Four spring-loaded screws clamp a cold plate, and their springs and clips must not dig into its soft copper. Design one washer for both places: eight on a plate, 160,000 a year.

Upper place: a coil spring, 10.6 mm outside and 7.2 mm inside, presses with up to 185 N over a 5.8 mm hole in the copper. The standing copper round it is 13.1 mm wide. Lower place: a 9 mm E-clip on the screw pulls up with 25 N against the same hole, inside a channel 12 mm wide. The screw's shank is 5 mm and slides 3.2 mm. Server air, dry, up to about 70 C.

The spring sets the outside diameter. At 11 mm the washer carries the whole 10.6 mm coil, and it still enters the 12 mm channel with 0.5 mm each side. The 5.2 mm bore slides on the 5 mm shank and is smaller than the hole in the copper, so a centred washer covers the hole's edge.

Under 185 N the ring outside the 5.8 mm hole has about 69 mm2, so the copper sees 2.7 MPa on average. Even soft copper holds that.

Stainless steel 304, 0.5 mm thick, is hard enough for spring ends and clip and needs no plating. A compound die pierces and blanks it in one stroke, which suits 160,000 a year, and tumbling removes the burr that would scratch the copper.

CAD program (CadQuery, mm):

```python
"""Washer."""

import cadquery as cq

WASHER_D = 11
WASHER_T = 0.5
WASHER_BORE = 5.2

result = (
    cq.Workplane("XY")
    .circle(WASHER_D / 2)
    .circle(WASHER_BORE / 2)
    .extrude(WASHER_T)
)
```
